This piece closes the rear of an actuator's case, carries the rotor's rear bearing and houses the encoder. Measure rearward from the case's rear face.

The case bore is 48 mm; in it a 30 mm cup turns, ending 0.5 mm before that face. A fixed 35 mm skirt round the cup keeps the motor's leads off it and ends 5 mm before the face. The bearing, 12 x 28 x 8 mm, sits from 1 to 9 mm and must slide endwise. A 10 x 22 x 7 mm shaft seal sits from 12.5 to 19.5 mm. Grease enters between them past an M6 taper plug.

The encoder, 36 mm across, screws to a face at 21 mm with two M2.5 screws 42 mm apart, and ends at 47.5 mm. A set screw at 24.5 mm, driven from above, locks its hub to the shaft. A cover, whose hollow 47.94 mm spigot enters 5.5 mm, takes four M2.5 screws on 23 x 50 mm.

On top, centred at 19.05 mm, sits a 38.1 mm square connector block with four M3 screws on a 30.4 mm square. The encoder's 2.4 mm cable and the motor's 1.4 mm thermistor lead, which already has its 2 x 3 mm plug on, rise into it with slack. Four 4.8 mm tie rods pass on a 64.7 mm circle. It must resist water jets. The motor runs on 230 V, so the body must take its earth from the case and pass it on to block and cover. 1,500 a year.

A separate connector pad would add a joint to seal, so the pad belongs to the body. At 1,500 a year a 6061 profile that already has the pad is worthwhile. I saw it, turn the seats, mill away the pad behind 39 mm, and anodise. The spigot and its shoulder, the bearing and seal seats, the cavity's mouth and the threads are masked: bare metal there carries the earth, and no film tightens the seat in which the bearing slides.

The spigot is 47.94 mm across and 7 mm long, hollowed to 42.5 mm so that the rotor's cup turns freely inside, and the skirt's end and the thermistor's lead have room round it. The bearing seat runs 12 mm deep, which leaves 3 mm behind the bearing for it to slide. An O-ring groove in that seat stops the outer ring from creeping round. The grease way enters at 10.5 mm, between bearing and seal.

Behind a wall at 21 mm, a 48 mm cavity takes the encoder and the cover's spigot. The pad stands 40 mm above the axis, and its 22 mm hole stores the slack of the leads and lets a key reach the encoder's set screw. The thermistor's lead comes through a 4.5 mm hole that lets its plug pass and that a grommet can close. The body is 50.5 mm long.

The part in FreeCAD (millimetres):

```python
"""Rear housing. Z = 0 is the case's rear face and +Z points to the front, so depths measured rearward are negative here; +Y is up."""

import math
import FreeCAD as App
import Part
from FreeCAD import Vector

BODY = 56.9
BODY_CORNER = 5
CHAMFER = 0.5
EDGE_BREAK = 0.3
SPIGOT_LENGTH = 7
SPIGOT_PLAY = 0.06
GLAND_WIDTH = 2
GLAND_DEPTH = 1.2
COARSE_PITCH = {2.5: 0.45, 3: 0.5, 6: 1}
TAP_RUN_OUT = 3  # pitches drilled beyond a blind thread
TIE_CIRCLE = 64.7
TIE_SPAN = TIE_CIRCLE * math.cos(math.radians(45))
TIE_HOLE = 5.1
REAR_OD = 28
LIP_SEAL_OD = 22
HOUSING_LENGTH = 50.5
SPIGOT_GLAND = 2.5  # from the shoulder
OIL_PLUG = 6
OIL_PORT_DEPTH = 9
OIL_WAY = 2.5
OIL_WAY_DEPTH, HOUSING_PORT_Z = 16.5, -10.5
PAD_TOP, PAD_LENGTH, PAD_FILLET, PAD_BLEND = 40, 39, 2.286, 4
PAD_HOLE, PAD_HOLE_FLOOR = 22, 15.5
HOUSING_RECESS_D, CAVITY_D = 42.5, 48
CREEP_GLAND_Z = -6
REAR_SEAT_Z = -12
LIP_SEAL_Z = -19.5
CAVITY_FLOOR = -21
SHAFT_HOLE = 14
SENSOR_HOLE = 4.5
SENSOR_HOLE_R = 18.3
COVER_SCREW_SPAN = (23, 50)
SMALL_SCREW = 2.5
SMALL_SCREW_DEPTH = 6
BLOCK = 38.1
BLOCK_SCREW = 3
BLOCK_SCREW_SPAN = 30.4
BLOCK_SCREW_DEPTH = 5.3
ENCODER_SCREW_SPAN = 42


def half_section(*points):
    """A closed (radius, z) outline, ready to revolve about Z."""
    corners = [Vector(r, 0, z) for r, z in points]
    return Part.Face(Part.makePolygon(corners + corners[:1]))


def band(inner_d, outer_d, z, width):
    """The section of a plain ring or groove that starts at z."""
    return half_section((inner_d / 2, z), (outer_d / 2, z), (outer_d / 2, z + width), (inner_d / 2, z + width))


def turned(section):
    """A section revolved about Z."""
    return section.revolve(Vector(0, 0, 0), Vector(0, 0, 1), 360)


def tapped_hole(d, depth):
    """A blind tapped hole that goes down from z = 0."""
    pitch = COARSE_PITCH[d]
    core, drilled = (d - pitch) / 2, depth + TAP_RUN_OUT * pitch
    return turned(half_section((0, 0), (d / 2, 0), (d / 2, -depth), (core, -depth), (core, -drilled), (0, -drilled - core * math.tan(math.radians(20)))))


def placed(hole, point, facing):
    """A copy of a hole with its mouth at a point, in a face that looks along facing."""
    return hole.transformed(App.Placement(point, App.Rotation(Vector(0, 0, 1), facing)).toMatrix())


HOUSING_PORT = Vector(0, -BODY / 2, HOUSING_PORT_Z)


def to_axis(profile):
    """The section between a profile and the axis."""
    return half_section((0, profile[0][1]), *profile, (0, profile[-1][1]))


def housing_body():
    """The square body with the pad on its top, over the full length."""
    body = Part.makeBox(BODY, BODY, HOUSING_LENGTH, Vector(-BODY / 2, -BODY / 2, -HOUSING_LENGTH))
    corners = [e for e in body.Edges if abs(e.CenterOfMass.z + HOUSING_LENGTH / 2) < 1e-3]
    body = body.makeFillet(BODY_CORNER, corners)
    block = Part.makeBox(BLOCK, PAD_TOP, HOUSING_LENGTH, Vector(-BLOCK / 2, 0, -HOUSING_LENGTH))
    body = body.fuse(block).removeSplitter()
    blends = [e for e in body.Edges
              if abs(abs(e.CenterOfMass.x) - BLOCK / 2) < 1e-3 and abs(e.CenterOfMass.y - BODY / 2) < 1e-3]
    return body.makeFillet(PAD_BLEND, blends)


REAR_SPIGOT_R = (CAVITY_D - SPIGOT_PLAY) / 2
HOUSING_SPIGOT = [(REAR_SPIGOT_R - CHAMFER, SPIGOT_LENGTH), (REAR_SPIGOT_R, SPIGOT_LENGTH - CHAMFER), (REAR_SPIGOT_R, 0)]
HOUSING_SEATS = [(HOUSING_RECESS_D / 2, SPIGOT_LENGTH), (HOUSING_RECESS_D / 2, 0), (REAR_OD / 2 + CHAMFER, 0), (REAR_OD / 2, -CHAMFER), (REAR_OD / 2, REAR_SEAT_Z),
                 (LIP_SEAL_OD / 2 + EDGE_BREAK, REAR_SEAT_Z), (LIP_SEAL_OD / 2, REAR_SEAT_Z - CHAMFER), (LIP_SEAL_OD / 2, LIP_SEAL_Z)]
HOUSING_CAVITY = [(CAVITY_D / 2 + CHAMFER, -HOUSING_LENGTH), (CAVITY_D / 2, 2 * CHAMFER - HOUSING_LENGTH), (CAVITY_D / 2, CAVITY_FLOOR)]

pad = Vector(0, PAD_TOP, -BLOCK / 2)
small_hole = tapped_hole(SMALL_SCREW, SMALL_SCREW_DEPTH)
housing = housing_body()

# the pad ends short of the rear face
step = Part.makeBox(2 * BODY, BODY, BODY, Vector(-BODY, BODY / 2, -PAD_LENGTH - BODY))
step_edge = [e for e in step.Edges
             if abs(e.CenterOfMass.y - BODY / 2) < 1e-3 and abs(e.CenterOfMass.z + PAD_LENGTH) < 1e-3]
step = step.makeFillet(PAD_FILLET, step_edge)
housing = housing.cut(step).removeSplitter()

housing = housing.fuse(turned(to_axis(HOUSING_SPIGOT))).removeSplitter()

cuts = [
    turned(to_axis(HOUSING_SEATS)),
    turned(to_axis(HOUSING_CAVITY)),
    turned(band(CAVITY_D - 2 * GLAND_DEPTH, CAVITY_D, SPIGOT_GLAND, GLAND_WIDTH)),
    turned(band(0, REAR_OD + 2 * GLAND_DEPTH, CREEP_GLAND_Z, GLAND_WIDTH)),
    Part.makeCylinder(SHAFT_HOLE / 2, 2 * BODY, Vector(0, 0, -BODY)),
]
for x in (-TIE_SPAN / 2, TIE_SPAN / 2):
    for y in (-TIE_SPAN / 2, TIE_SPAN / 2):
        cuts.append(Part.makeCylinder(TIE_HOLE / 2, 2 * BODY, Vector(x, y, -BODY)))

# ways for the encoder's cable and the thermistor's leads
cuts.append(Part.makeCylinder(PAD_HOLE / 2, PAD_TOP - PAD_HOLE_FLOOR, pad, Vector(0, -1, 0)))
block_hole = tapped_hole(BLOCK_SCREW, BLOCK_SCREW_DEPTH)
for x in (-BLOCK_SCREW_SPAN / 2, BLOCK_SCREW_SPAN / 2):
    for z in (-BLOCK_SCREW_SPAN / 2, BLOCK_SCREW_SPAN / 2):
        cuts.append(placed(block_hole, pad + Vector(x, 0, z), Vector(0, 1, 0)))
cuts.append(Part.makeCylinder(SENSOR_HOLE / 2, BLOCK / 2, Vector(0, SENSOR_HOLE_R, 0), Vector(0, 0, -1)))

# oil port, between bearing and lip seal
cuts.append(placed(tapped_hole(OIL_PLUG, OIL_PORT_DEPTH), HOUSING_PORT, Vector(0, -1, 0)))
cuts.append(Part.makeCylinder(OIL_WAY / 2, OIL_WAY_DEPTH, HOUSING_PORT, Vector(0, 1, 0)))

for x in (-COVER_SCREW_SPAN[0] / 2, COVER_SCREW_SPAN[0] / 2):
    for y in (-COVER_SCREW_SPAN[1] / 2, COVER_SCREW_SPAN[1] / 2):
        cuts.append(placed(small_hole, Vector(x, y, -HOUSING_LENGTH), Vector(0, 0, -1)))
for x in (-ENCODER_SCREW_SPAN / 2, ENCODER_SCREW_SPAN / 2):
    cuts.append(placed(small_hole, Vector(x, 0, CAVITY_FLOOR), Vector(0, 0, -1)))

for tool in cuts:
    housing = housing.cut(tool)

result = housing.removeSplitter()
Part.show(result)
```
